- Cools a vision processor that gives off 3 W inside a drone's closed roof.
- Datum: the middle of the processor's lid, which is flat and 17 x 17 mm. The circuit board lies 3 mm below the lid's face.
- The roof's ceiling is 20 mm above the lid.
- A small fan moves air along the aircraft's length, across the lid.
- The processor carries the sink's weight through flight vibration and 3 g landings, so it should be light.
- 15,000 a year, one to each aircraft.

With 3 W and a steady draught, a finned block on the lid is enough. I saw it from a 6063 profile, since every section along the air's path is the same. It is black anodised and glued to the lid.

The sink is 40 x 40 mm and 14 mm high, which leaves 6 mm under the ceiling. Its 2.5 mm base spreads the heat from the 17 mm lid out to the edges.

Nine fins, 1.2 mm thick and 11.5 mm tall, run with the air. The gaps are 3.65 mm, wide enough for a small fan's weak pressure. Fins and channels offer about 9,400 mm². At an assumed 15 W/m²K the sink runs 3 / (15 × 0.0094) = 21 K above the air, to be tested.

The part in CadQuery (millimetres):

```python
"""Heat sink."""

import cadquery as cq

SINK_BASE = 2.5
SINK_FIN = 1.2
VISION_SINK = (40, 14, 9)

side, height, fins = VISION_SINK
pitch = (side - SINK_FIN) / (fins - 1)

sink = (
    cq.Workplane("XY")
    .box(side, side, SINK_BASE, centered=(True, True, False))
    .faces(">Z")
    .workplane()
    .rarray(1, pitch, 1, fins)
    .rect(side, SINK_FIN)
    .extrude(height - SINK_BASE)
)

result = sink
```
